- One of two cross feet under a vehicle's fuel tank, which weighs about 650 kg full.
- Datum: the tank's centreline. The tank's flat floor is 580 mm wide; the feet lie across it, 1,200 mm apart.
- The foot stands on a 4 mm bay floor with a 10 mm bearer beneath. Both have 12 mm holes 360 mm to each side of the centreline.
- M10 x 30 bolts come from below. Once the tank is in, nobody can reach a nut beside it.
- The vehicle brakes at 1.5 m/s².
- Needed: 80 a year.

The bolt holes lie 70 mm outside the tank's walls, so the foot is a flat bar that sticks out on both sides: 780 x 80, laser cut from S235 and welded under the tank.

Since no nut can be held, the foot itself is the nut. It is 10 mm thick and has two M10 threads 720 apart. The bolt passes 10 mm of bearer and 4 of floor, fills the thread and stands out by 6.

The forces are small. Braking pushes with 650 x 1.5 = 975 N, about 245 N a bolt, and the tank's weight keeps both feet down. The bar therefore needs no more thickness than its thread does. The corners are rounded to 10 mm.

The model, in CadQuery:

```python
"""Tank foot."""

import cadquery as cq

PLATE = 10
STATION_HOLES = (720, 1200)
FEET_W = 780


def make_tank_foot():
    return (
        cq.Workplane("XY")
        .box(FEET_W, 80, PLATE, centered=(True, True, False))
        .edges("|Z")
        .fillet(PLATE)
        .pushPoints([(-STATION_HOLES[0] / 2, 0), (STATION_HOLES[0] / 2, 0)])
        .circle(10 / 2)
        .cutThruAll()
    )


result = make_tank_foot()
```
